- Purpose: ends the travel of a robot's elbow if the controller fails.
- It stands on a fixed aluminium support. Datum is that support's inner face, 43 mm from the elbow axis.
- The support has a pocket 26 mm across and 4 mm deep, with 5 mm of metal behind it and a clearance hole for an M8 × 16 screw from outside.
- The turning hub's face is 2 mm away. Its arc groove is 28 mm wide and 9 mm deep, and its ends strike the stop.
- A polyurethane sleeve, 26 mm outside and 8.5 mm long, is stretched over the part to soften the blow.
- Load: the drive's peak of 300 N m, so 300 / 0.043 = 7.0 kN sideways.
- 100 a year.

A sideways blow of 7 kN should not shear the screw, so the pin has a foot that fills the 26 mm pocket and takes the shear. Chamfers leave 3 mm of the pocket's depth in contact, so the pressure on its wall is about 7,000 / (26 × 3) = 90 MPa.

Above the foot a 20 mm nose carries the sleeve. It ends 9.5 mm from the support's face, so it enters the groove by 7.5 mm and stays 1.5 mm off its floor. The blow acts about 5 mm above the nose's root. With the M8 thread bored through, bending there is roughly 7,000 × 4.75 / 765 = 43 MPa, low for C45.

Everything is round on one axis, so the pin is turned from bar, tapped right through and blackened. The 1 mm of foot above the face gives the sleeve a shoulder.

The model, in FreeCAD:

```python
"""J3 stop pin."""

import FreeCAD as App
import Part
from FreeCAD import Vector

PLAY = 0.04  # of a pilot in its bore
LEAD = 0.5  # lead-in chamfers

# a stud with a buffer that runs in an arc groove
sunk, deep, m = 4, 9, 8
foot, nose, top = (26 - PLAY) / 2, 20 / 2, deep + 0.5

# (radius, height) points, from the bore outwards
profile = [
    (m / 2, -sunk),
    (foot - LEAD, -sunk),
    (foot, LEAD - sunk),
    (foot, 1),
    (nose, 1),
    (nose, top - LEAD),
    (nose - LEAD, top),
    (m / 2, top),
]
points = [Vector(r, 0, h) for r, h in profile]
face = Part.Face(Part.makePolygon(points + points[:1]))

result = face.revolve(Vector(0, 0, 0), Vector(0, 0, 1), 360)
Part.show(result)
```
